The tail boom of a model-sized aircraft runs forward through the fuselage and ends at the front bulkhead. This piece holds that end and lets the tail's servo leads out. Take the datum on the boom's axis at the bulkhead's front face, y aft, z up.
- Bulkhead: 3 mm plywood with an 18.2 mm square window centred on the axis. The wood round it reaches from z -14 to z 13.
- Boom: carbon tube, 12 mm outside, 8 mm bore, starting at y 9.
- Two servo leads, each of three 1.1 mm cores, come forward in the bore and must turn down behind the bulkhead without meeting a sharp tube end under tension.
- Load: up to 60 N across the axis from the tail.
- It goes in from the front, before the boom arrives from behind.
- Three a year.

A square plug with a round socket and a cable exit is awkward to machine and easy to print, so I print it in PA12.

The plug is 18 mm square and 17 mm long, with a 0.5 mm chamfer to start it in the window. A 2 mm flange stops it against the bulkhead. It is 27 mm square and covers the wood from z -14 to 13, which gives the epoxy a face to hold.

The socket is 12.3 mm across and takes the first 8 mm of tube. Ahead of the tube's end an 8 mm wide slot opens downward from y 1 to 9. That leaves 6 mm clear behind the plywood for the leads to turn.

The slot stops level with the tube's end, so the bore's lower edge lies bare at z -4, and a lead pulled tight bears on it. Left sharp, that edge can chafe the lead through. I therefore ask the boom's designer to have the bore's edge at this end rounded to a 1 mm radius, half the tube's wall, and sealed smooth with epoxy before the boom goes in. The cap suits that as it is: the other 1 mm of the wall stays flat and stops against the socket's floor.

The slot makes the weakest section: two side walls 5 mm thick and 18 mm high, joined above. 60 N acting 11.5 mm from the middle of the bulkhead bends them at under 1.5 MPa.

CAD program (FreeCAD, mm):

```python
"""Boom cap. Closes the boom's front end; the tail's leads leave it downward."""

import FreeCAD as App
import Part
from FreeCAD import Vector

Y = Vector(0, 1, 0)
SOCKET_PLAY = 0.3
LEAD_IN = 0.5
FRONT_Y = -107
TUBE_D = 12
BOOM_START = -98
SLEEVE = 18


def block(x0, x1, y0, y1, z0, z1):
    return Part.makeBox(x1 - x0, y1 - y0, z1 - z0, Vector(x0, y0, z0))


def bore(shape, d, mouth, way, depth):
    """A hole with a lead-in at its mouth."""
    hole = Part.makeCylinder(d / 2, depth, mouth, way)
    lead_in = Part.makeCone(d / 2 + LEAD_IN, d / 2, LEAD_IN, mouth, way)
    return shape.cut(hole).cut(lead_in)


plate = block(-13.5, 13.5, -2, 0, -14, 13)
sleeve = block(-SLEEVE / 2, SLEEVE / 2, 0, 17, -SLEEVE / 2, SLEEVE / 2)
end_edges = [e for e in sleeve.Edges if e.CenterOfMass.y > 17 - 0.001]
sleeve = sleeve.makeChamfer(LEAD_IN, end_edges)

part = plate.fuse(sleeve).removeSplitter()
part = bore(part, TUBE_D + SOCKET_PLAY, Vector(0, 17, 0), -Y, 17 - (BOOM_START - FRONT_Y))
part = part.cut(block(-4, 4, 1, BOOM_START - FRONT_Y, -SLEEVE / 2, 4))

result = part.removeSplitter()
Part.show(result)
```
